We need the plate that joins a piston rod to the front of a sliding table. Widths run from the table's outer edge, heights from the machine base, in mm. The table's front face spans widths 13 to 42 at heights 13.8 to 21, dipping to 20.6 in the middle, and widths 0 to 13 at heights 12 to 20.6. Below it, centred at width 28, a groove 11.05 wide has its roof at height 14.8; the space under it is free down to 5.4 and for 15 behind the face. Elsewhere the fixed body comes within 1 of the face's plane when the table is in, and within 0.2 as the stop's bumper gives. A stop screw's nut reaches out to width 11.6.

The rod's axis is at width 56.5, height 10.5. It ends in a spool with a neck 10 in diameter and 5.65 long, between 14 mm flanges; the front one is 3.4 thick, and the rear one, 1.8 thick, dips into a 17 mm mouth in the body, which is free for 2. The spool must float by 0.5 sideways, and go in after the plate is fitted. It pushes with 141 N. Customers hang tooling on two M4 screws at widths 18 and 43, height 8.5, and may press down with 55 N. Top limit 21; 3,000 a year.

Slots, a tongue and holes from three directions suit milling from 6063-T6 bar, followed by hard anodising. The plate is 10 mm thick and runs from width 13, clear of the nut, to 64.5. It stands 0.5 mm above the base.

The spool enters from the side through an 11 mm slot, which leaves 0.5 mm around its neck. A wider recess, 4.5 mm deep, hides the front flange and leaves a 5.5 mm fork, so the spool has 0.15 mm of axial play. The fork's thickness is held to 0.05 mm either way.

Two M3 screws go into the table at height 17.1. The rod pushes 6.6 mm lower and would tip the plate, so a tongue 12 mm long and 10.8 mm wide reaches into the groove and takes a third M3 screw from above. The front screws' counterbores leave only 0.4 mm under the plate's top, the price of the low table. The tooling's M4 threads go right through, so its screws may reach in by 10 mm at most: longer ones would strike the body as the table comes in.

CAD program (OpenSCAD, mm):

```openscad
// End plate. Its inner face lies at y = 0.

$fn = 96;

LEAD_IN = 0.3;  // chamfer on mouths and ends
CLEARANCE = 3.4;  // M3
BORE_X = 56.5;
BORE_Z = 10.5;
GUIDE_X = 28;
RAIL_H = 8.8;
RAIL_Z = 6;
TONGUE_SCREW_AT = 6;
PLATE_SCREW_PITCH = 21;
PLATE_SCREW_Z = 17.1;
PLATE_T = 10;
PLATE_X0 = 13;
PLATE_X1 = 64.5;
PLATE_Z0 = 0.5;
PLATE_Z1 = 20.5;
PLATE_STEP = 1;
PLATE_STEP_X = 41.5;
PLATE_STEP_RUN = 1.5;
PLATE_CHAMFER = 2;
PLATE_EDGE = 0.5;
PLATE_CBORE_D = 6;  // for ISO 4762 M3: the head has more room than the shank has in its hole
PLATE_CBORE = 3.5;
TOOLING_XS = [18, 43];
TOOLING_Z = 8.5;
RECESS_X = 56;
RECESS_W = 15;
RECESS_DEPTH = 4.5;
FORK_W = 11;
TONGUE_W = 10.8;
TONGUE_L = 12;
TONGUE_CHAMFER = 0.5;
PLATE_SCREW_XS = [GUIDE_X - PLATE_SCREW_PITCH / 2, GUIDE_X + PLATE_SCREW_PITCH / 2];
eps = 0.01;

// The end plate as seen from the front, counter-clockwise.
module plate_outline() {
    low = PLATE_Z1 - PLATE_STEP;
    polygon([
        [PLATE_X0, PLATE_Z0],
        [PLATE_X1, PLATE_Z0],
        [PLATE_X1, low - PLATE_CHAMFER],
        [PLATE_X1 - PLATE_CHAMFER, low],
        [PLATE_STEP_X + PLATE_STEP_RUN, low],
        [PLATE_STEP_X, PLATE_Z1],
        [PLATE_X0 + PLATE_EDGE, PLATE_Z1],
        [PLATE_X0, PLATE_Z1 - PLATE_EDGE]
    ]);
}

module tongue() {
    difference() {
        translate([GUIDE_X, 0, RAIL_Z])
            hull() {
                translate([-TONGUE_W / 2, -eps, 0])
                    cube([TONGUE_W, TONGUE_L - TONGUE_CHAMFER + eps, RAIL_H]);
                translate([-TONGUE_W / 2 + TONGUE_CHAMFER, -eps, TONGUE_CHAMFER])
                    cube([TONGUE_W - 2 * TONGUE_CHAMFER, TONGUE_L + eps, RAIL_H - 2 * TONGUE_CHAMFER]);
            }
        translate([GUIDE_X, TONGUE_SCREW_AT, RAIL_Z - eps])
            cylinder(d = 3, h = RAIL_H + 2 * eps);  // M3
    }
}

// A slot cut from the front, open to the side.
module side_slot(x, width, depth) {
    translate([0, -PLATE_T + depth, 0])
        rotate([90, 0, 0])
            linear_extrude(depth + eps)
                hull()
                    for (cx = [x, 2 * PLATE_X1 - x])
                        translate([cx, BORE_Z])
                            circle(d = width);
}

// Places a hole's mouth on the front face, with the hole running along +z.
module from_front(x, z) {
    translate([x, -PLATE_T, z])
        rotate([-90, 0, 0])
            children();
}

module screw_hole() {
    translate([0, 0, -eps]) {
        cylinder(d = PLATE_CBORE_D, h = PLATE_CBORE + eps);
        cylinder(d = CLEARANCE, h = PLATE_T + 2 * eps);
    }
}

module tooling_hole() {
    translate([0, 0, -eps]) {
        cylinder(d = 4, h = PLATE_T + 2 * eps);
        cylinder(r1 = 2 + LEAD_IN + eps, r2 = 2, h = LEAD_IN + eps);
    }
}

difference() {
    union() {
        rotate([90, 0, 0])
            linear_extrude(PLATE_T)
                plate_outline();

        // The tongue reaches under the table, into its groove
        tongue();
    }

    // Stepped fork for the floating spool, open to the side
    side_slot(RECESS_X, RECESS_W, RECESS_DEPTH);
    side_slot(BORE_X, FORK_W, PLATE_T + eps);

    for (x = PLATE_SCREW_XS)
        from_front(x, PLATE_SCREW_Z)
            screw_hole();
    for (x = TOOLING_XS)
        from_front(x, TOOLING_Z)
            tooling_hole();  // M4 for tooling
}
```
